Fixed half of a pneumatic slide: it houses two pistons and carries the guide block. Datums: front face (distances run back), mid-plane, base.

- Pistons: 12 mm bores at ±10, 8 up. Seals, 12.6 free, enter from the front and travel from 26 to 76.5 back.
- End plugs: 13 mm seats, reaching 11.4 back in front and to 93 at the rear; O-rings 13.6 free; 14 mm circlips.
- Guide block: seated 17 up; M3 screws from below at 9.5 and 33; 3 mm pins at 24 and 40.5.
- Machine: M5 from below or M4 from above at 16, 55 and 94; 4 mm dowels at 25 and 64.
- Air: M5 ports on one side at 20 and 90, 9.5 up, each feeding both bores through a brass orifice pressed into its floor (shank 2.55 mm, 2 long; head 3.8 mm).
- Opposite side: two 4 mm round switches.
- Stroke adjusters: M3 pairs, 4.5 and 13 up, 6.5 back on the port side and 20.5 portward on the rear.
- Proof: 1.05 MPa.
- 6,000 a year.

At 6,000 a year a die pays, so the body is a 102 mm length of extruded aluminium 6063-T6. The profile brings cored bores and finished switch grooves, open 3 mm wide so that a 4 mm switch cannot fall out. Machining does the rest, and hard anodising gives the pistons a wearing surface.

Each bore opens from 12 to 13 and then 14 mm. The 13.6 mm O-rings pass the circlip grooves untouched in the 14 mm mouth. The 13 mm front seat runs 22 mm deep, past the front port, so the 12.6 mm piston seals don't scrape over its edge. Ramps of 20° squeeze the seals in gently.

The seats' thinnest wall, 1 mm, stands beside the M5 mounting threads: 1.05 × 6.5 / 1 = 6.8 MPa at proof.

A 2.2 mm drill goes in through each port, crosses the near bore and breaks into the far one. Both bores are fed, and there is no outside hole to plug.

The part in CadQuery (millimetres):

```python
"""Body."""

import math
import cadquery as cq

LEAD_IN, BREAK = 0.3, 0.2  # chamfers at mouths and ends, the usual and the small one
DRILL_POINT = 140
REAM_STOCK, REAM_RUN = 0.2, 0.7  # under a reamed hole, the drill is so much smaller and goes so much deeper
PITCH = {2: 0.4, 2.5: 0.45, 3: 0.5, 4: 0.7, 5: 0.8}  # ISO metric coarse threads
BODY_L, BODY_H = 102, 17
PORT_SIDE, SWITCH_SIDE = -24.5, 22
LEDGE_Y, LEDGE_STEP, LEDGE_BEVEL = -20.5, 0.8, 1.2
EAVE_W, EAVE_H = 3.5, 2.3  # bevel over the switch grooves
GROOVE_D, GROOVE_MOUTH, GROOVE_Y, GROOVE_Z = 4.2, 3, 19.9, (4.5, 11.5)  # for round 4 mm cylinder switches
FLUTE_Y, FLUTE_W, FLUTE_DEPTH = 5.5, 2, 0.6  # reliefs in the base
PROFILE_R = 0.4
BORE_D, BORE_Y, BORE_Z = 12, 10, 8
MOUTH_D, FRONT_MOUTH, REAR_MOUTH = 14, 5.2, 3.7  # wider than the O-rings, which pass the circlip grooves untouched
SEAT_D, FRONT_SEAT, REAR_SEAT = 13, 22, 9.3  # wider than the piston seals, which pass the front port untouched
RAMP_ANGLE = 20  # lead-ins for the seals, as in ISO 3601-2
CLIP_EDGE, CLIP_SLOT, CLIP_GROOVE = 1.3, 1.1, 14.6  # groove for a DIN 472 ring 14 x 1
MOUNT_PITCH = 39
MOUNT_X = [-16 - k * MOUNT_PITCH for k in range(3)]
MOUNT_THREAD, MOUNT_BORE_D, MOUNT_BORE = 8, 8, 4.2  # M5 from below, or M4 cap screws from above
DOWEL_D, DOWEL_SLOT, DOWEL_DEPTH = 4, 5, 4  # 4 H9 hole and slot for ISO 8734 pins
BASE_DOWEL_X = -25
BASE_SLOT_X = BASE_DOWEL_X - MOUNT_PITCH
PORT_X, PORT_Z = (-20, -90), 9.5
PORT_THREAD, PORT_DEPTH = 4.3, 5.6  # M5 x 0.8 air ports
PASSAGE_D, PASSAGE_END, ORIFICE_SEAT = 2.2, 4.6, 2.5  # cross passage and the y at which it ends
ADJUSTER_X, ADJUSTER_W, ADJUSTER_DEPTH, ADJUSTER_Z = -6.5, 9.6, 0.8, (4.5, 13)
ADJUSTER_THREAD = 4.5  # M3
REAR_ADJUSTER_Y = -20.5
BLOCK_SCREW_X, BLOCK_SCREW_BORE_D, BLOCK_SCREW_BORE, BLOCK_SCREW_CLEAR = (-9.5, -33), 6, 3.5, 3.4
PIN_D = 3
PIN_X = (-24, -40.5)
PIN_IN = 4.5
PIN_GRIP = 0.03
SIDES = (-1, 1)


def tap_drill(size):
    return round(size - PITCH[size], 2)


def drill_depth(size, thread):
    """The tap drill goes 1.5 pitches deeper than the thread."""
    return math.ceil((thread + 1.5 * PITCH[size]) * 10 + 0.1) / 10


def point_length(d):
    return d / 2 / math.tan(math.radians(DRILL_POINT / 2))


def bored(places, steps, mouth, point=0):
    """Holes with a chamfered mouth, down from each point of a workplane; steps are (diameter, depth) from the mouth inwards."""
    outline = [(0, 0), (steps[0][0] / 2 + mouth, 0)]
    top = mouth
    for d, depth in steps:
        outline += [(d / 2, -top), (d / 2, -depth)]
        top = depth
    outline.append((0, -top - point))
    hole = cq.Workplane("XZ").polyline(outline).close().revolve(360, (0, 0), (0, 1)).val()
    return places.eachpoint(lambda loc: hole.moved(loc), True)


def drilled(places, steps, mouth):
    """Blind holes that end in the drill's point."""
    return bored(places, steps, mouth, point_length(steps[-1][0]))


def tapped(places, size, thread, mouth):
    """Blind tapped holes."""
    return drilled(places, [(size, thread), (tap_drill(size), drill_depth(size, thread))], mouth)


def ramp_length(wide, narrow):
    return (wide - narrow) / 2 / math.tan(math.radians(RAMP_ANGLE))


def bore_mouth(depth):
    """Outline of a bore's mouth with its circlip groove, in (distance from the end, radius)."""
    return [
        (0, MOUTH_D / 2 + LEAD_IN),
        (LEAD_IN, MOUTH_D / 2),
        (CLIP_EDGE, MOUTH_D / 2),
        (CLIP_EDGE, CLIP_GROOVE / 2),
        (CLIP_EDGE + CLIP_SLOT, CLIP_GROOVE / 2),
        (CLIP_EDGE + CLIP_SLOT, MOUTH_D / 2),
        (depth, MOUTH_D / 2),
        (depth + ramp_length(MOUTH_D, SEAT_D), SEAT_D / 2),
    ]


def body_profile():
    """The extruded outline in (y, z), without the bores."""
    ledge = BODY_H - LEDGE_STEP
    half = GROOVE_MOUTH / 2
    neck = GROOVE_Y + math.sqrt((GROOVE_D / 2) ** 2 - half**2)
    outline = cq.Workplane("YZ").moveTo(PORT_SIDE, 0).lineTo(SWITCH_SIDE, 0)
    for z in GROOVE_Z:
        outline = (
            outline.lineTo(SWITCH_SIDE, z - half)
            .lineTo(neck, z - half)
            .threePointArc((GROOVE_Y - GROOVE_D / 2, z), (neck, z + half))
            .lineTo(SWITCH_SIDE, z + half)
        )
    return (
        outline.lineTo(SWITCH_SIDE, BODY_H - EAVE_H)
        .lineTo(SWITCH_SIDE - EAVE_W, BODY_H)
        .lineTo(LEDGE_Y, BODY_H)
        .lineTo(LEDGE_Y - LEDGE_STEP, ledge)
        .lineTo(PORT_SIDE + LEDGE_BEVEL, ledge)
        .lineTo(PORT_SIDE, ledge - LEDGE_BEVEL)
        .close()
    )


def is_rounded(edge):
    """The corners of the base and of the switch grooves' mouths."""
    c = edge.Center()
    return c.z < 0.01 or (c.y > SWITCH_SIDE - 0.01 and c.z < BODY_H - EAVE_H - 0.01)


top = cq.Workplane("XY", origin=(0, 0, BODY_H))
base = cq.Workplane(cq.Plane((0, 0, 0), (1, 0, 0), (0, 0, -1)))
ports = cq.Workplane("XZ", origin=(0, PORT_SIDE, 0))
rear = cq.Workplane(cq.Plane((-BODY_L, 0, 0), (0, -1, 0), (-1, 0, 0)))

body = body_profile().extrude(-BODY_L)
body = body.edges("|X").filter(is_rounded).fillet(PROFILE_R)
flutes = (
    cq.Sketch()
    .push([(side * FLUTE_Y, FLUTE_DEPTH / 2) for side in SIDES])
    .trapezoid(FLUTE_W, FLUTE_DEPTH, 60)
)
body = body.cut(cq.Workplane("YZ").placeSketch(flutes).extrude(-BODY_L))

# bores, with a seat, a mouth and a circlip groove at each end; the pistons go in from the front
front_end = bore_mouth(FRONT_MOUTH) + [
    (FRONT_SEAT, SEAT_D / 2),
    (FRONT_SEAT + ramp_length(SEAT_D, BORE_D), BORE_D / 2),
]
rear_end = bore_mouth(REAR_MOUTH) + [
    (REAR_SEAT, SEAT_D / 2),
    (REAR_SEAT, BORE_D / 2 + BREAK),
    (REAR_SEAT + BREAK, BORE_D / 2),
]
bore = (
    cq.Workplane("XY", origin=(0, BORE_Y, BORE_Z))
    .polyline(
        [(0, 0)]
        + [(-depth, r) for depth, r in front_end]
        + [(depth - BODY_L, r) for depth, r in reversed(rear_end)]
        + [(-BODY_L, 0)]
    )
    .close()
    .revolve(360, (0, 0), (1, 0))
)
body = body.cut(bore).cut(bore.mirror("XZ"))

# mounting holes, dowel hole and slot
mounts = [(x, 0) for x in MOUNT_X]
body = body.cut(bored(top.pushPoints(mounts), [(MOUNT_BORE_D, MOUNT_BORE), (tap_drill(5), BODY_H)], LEAD_IN))
body = body.cut(bored(base.pushPoints(mounts), [(5, MOUNT_THREAD)], LEAD_IN))
body = body.cut(
    drilled(
        base.pushPoints([(BASE_DOWEL_X, 0)]),
        [(DOWEL_D, DOWEL_DEPTH), (DOWEL_D - REAM_STOCK, DOWEL_DEPTH + REAM_RUN)],
        LEAD_IN,
    )
)
body = body.cut(cq.Workplane("XY").center(BASE_SLOT_X, 0).slot2D(DOWEL_SLOT, DOWEL_D).extrude(DOWEL_DEPTH))

# screws and pins of the guide block
body = body.cut(
    bored(
        base.pushPoints([(x, 0) for x in BLOCK_SCREW_X]),
        [(BLOCK_SCREW_BORE_D, BLOCK_SCREW_BORE), (BLOCK_SCREW_CLEAR, BODY_H)],
        LEAD_IN,
    )
)
body = body.cut(
    drilled(
        top.pushPoints([(x, 0) for x in PIN_X]),
        [(PIN_D - PIN_GRIP, PIN_IN), (PIN_D - REAM_STOCK, PIN_IN + REAM_RUN)],
        LEAD_IN,
    )
)

# ports, each with the seat of an orifice and a passage across to the far bore
body = body.cut(
    drilled(
        ports.pushPoints([(x, PORT_Z) for x in PORT_X]),
        [
            (5, PORT_THREAD),
            (tap_drill(5), PORT_DEPTH),
            (ORIFICE_SEAT, -PORT_SIDE - BORE_Y),
            (PASSAGE_D, PASSAGE_END - PORT_SIDE),
        ],
        BREAK,
    )
)

# seat and holes for the optional stroke adjusters
body = body.cut(
    cq.Workplane("XZ", origin=(ADJUSTER_X, PORT_SIDE, BODY_H / 2))
    .rect(ADJUSTER_W, BODY_H)
    .extrude(-ADJUSTER_DEPTH)
)
adjuster_seat = cq.Workplane("XZ", origin=(0, PORT_SIDE + ADJUSTER_DEPTH, 0))
for places in (
    adjuster_seat.pushPoints([(ADJUSTER_X, z) for z in ADJUSTER_Z]),
    rear.pushPoints([(-REAR_ADJUSTER_Y, z) for z in ADJUSTER_Z]),
):
    body = body.cut(tapped(places, 3, ADJUSTER_THREAD, LEAD_IN))

result = body
```
